- Keeps a foam buoyancy block in the stern of a toy boat when the boat fills with water.
- Datum: top of the foam, z = 0, midway between two posts; mm.
- Posts stand at y = ±26.4. Their shoulders are at z = −2.6, and pegs of 3.8 nominal diameter rise 2.8 above them. Each peg has small crush ribs and a seat 3.88 across at its root.
- The foam is 47 wide and lies between the posts.
- Its top must not pass z = 2.5, to stay near the gunwale.
- The foam pushes up with 0.6 N at most.
- Pushed on by a child's thumb, without tools or glue. Fresh water.
- 20,000 a year.

Only 0.6 N has to be held, so a flat bar is enough. It is 2 mm thick and 8 mm wide with round ends. With the whole load at mid-span the stress is 0.6 × 52.8/4 divided by 5.3 mm³, about 1.5 MPa.

ABS, injection moulded, gives the two sockets their fit without further work. Each socket is a 6.4 mm boss that reaches 2.6 mm below the bar and stops on the post's shoulder, so the bar lies just on the foam. Its inner side reaches y = 26.4 − 3.2 = 23.2, which is 0.3 mm inside the foam's flank at 23.5. The foam must give there, over about 2.7 × 2.6 mm; light foam yields at about 0.2 MPa, so that takes some 1.4 N a side, little for a thumb. The bore is 3.8 mm and 3.1 mm deep, which leaves 0.3 mm above the peg. The peg's ribs and root seat give the grip.

A 2.4 mm hole runs on through the bar above each socket, and a third lies 16 mm off centre. The upper edges are rounded by 0.4 mm.

CAD program (CadQuery, mm):

```python
"""Strap. Holds the float down. Its origin lies in its upper face."""

import math
import cadquery as cq

DRAFT = 0.7  # degrees, on deep walls where no other is named
GUNWALE_Z = 37
STRAP_Y = 26.4
STRAP_SPARE_Y = -16
STRAP_W = 8
STRAP_T = 2
STRAP_HOLE = 2.4
STRAP_PEG = 3.8
STRAP_PEG_L = 2.8
POST_TOP = 32.4


def slope(length, draft=DRAFT):
    return abs(length) * math.tan(math.radians(draft))


def boss(x, y, d, z0, z1):
    """A round boss, d across at z0, drafted toward z1."""
    return cq.Solid.makeCone(
        d / 2,
        d / 2 - slope(z1 - z0),
        abs(z1 - z0),
        cq.Vector(x, y, z0),
        cq.Vector(0, 0, z1 - z0),
    )


strap = (
    cq.Workplane("XY")
    .slot2D(2 * STRAP_Y + STRAP_W, STRAP_W, 90)
    .extrude(-STRAP_T)
    .faces(">Z")
    .edges()
    .fillet(0.4)
)

for y in (-STRAP_Y, STRAP_Y):
    strap = strap.union(
        cq.Workplane(obj=boss(0, y, STRAP_PEG + 2.6, -STRAP_T, POST_TOP - GUNWALE_Z))
    )

sockets = (
    cq.Workplane("XY", origin=(0, 0, POST_TOP - GUNWALE_Z))
    .pushPoints([(0, -STRAP_Y), (0, STRAP_Y)])
    .circle(STRAP_PEG / 2)
    .extrude(STRAP_PEG_L + 0.3)
)
strap = (
    strap.cut(sockets)
    .faces("<Z")
    .edges(cq.selectors.RadiusNthSelector(0))
    .chamfer(0.2)
)

holes = (
    cq.Workplane("XY")
    .pushPoints([(0, -STRAP_Y), (0, STRAP_SPARE_Y), (0, STRAP_Y)])
    .circle(STRAP_HOLE / 2)
    .extrude(-STRAP_T)
)

result = strap.cut(holes)
```
